A desk lamp's upright, a tube of 10 mm outside diameter, needs a footing on a flat steel base plate, and this part stands between the two. Taking the plate's top face as zero, an M6 screw rises on the centre line to 16.3 mm and pulls the tube down; the tube's thread starts 1.5 mm inside its lower end and is 12.5 mm long. The lamp tips over before the joint sees more than 2 N·m of bending, the part is in full view on a desk indoors, and 3,000 are needed a year.

The bare tube would prise on the plate at only 5 mm from its centre: 2 N·m / 0.005 m = 400 N. A foot of Ø38 brings that down to 2 / 0.019 = 105 N at the plate, but the tube still prises at 5 mm on the collar's floor, as its socket is too loose to hold it until it leans. So the screw must pull 400 N with or without the collar. Tightened to 3 N·m, it pulls about 3 / (0.2 × 0.006) = 2,500 N, which is ample. The wide foot spreads the load on the plate and finishes the tube's end; it doesn't spare the screw.

The tube stands in a Ø10.2 socket, 6 mm deep, on a 5 mm floor. The floor sets how much thread the screw finds: 16.3 − 5 − 1.5 = 9.8 mm. A thicker floor would cost thread one for one.

Outside, the collar is a cone, 11 mm high, that runs up to Ø12 and leaves 0.9 mm of wall round the tube. A 0.5 mm upright rim at the bottom avoids a knife edge. It is turned from S235 bar in one piece, with a 6.6 mm hole for the screw, then tumbled and powder coated with the socket plugged: the tube is coated too, and two coats of 0.06 to 0.08 mm don't fit in the 0.1 mm between them.

CAD program (FreeCAD, mm):

```python
"""Collar."""

import FreeCAD as App
import Part
from FreeCAD import Vector

COLLAR_D, COLLAR_TOP_D, COLLAR_H, COLLAR_RIM = 38, 12, 11, 0.5
COLLAR_SEAT, COLLAR_FLOOR = 10.2, 5  # the stem stands on this floor
STEM_CLEAR = 6.6

rim = Part.makeCylinder(COLLAR_D / 2, COLLAR_RIM)
cone = Part.makeCone(
    COLLAR_D / 2, COLLAR_TOP_D / 2, COLLAR_H - COLLAR_RIM, Vector(0, 0, COLLAR_RIM)
)
seat = Part.makeCylinder(
    COLLAR_SEAT / 2, COLLAR_H - COLLAR_FLOOR, Vector(0, 0, COLLAR_FLOOR)
)
stem_hole = Part.makeCylinder(STEM_CLEAR / 2, COLLAR_H)

collar = rim.fuse(cone).cut(seat).cut(stem_hole).removeSplitter()

result = collar
Part.show(result)
```
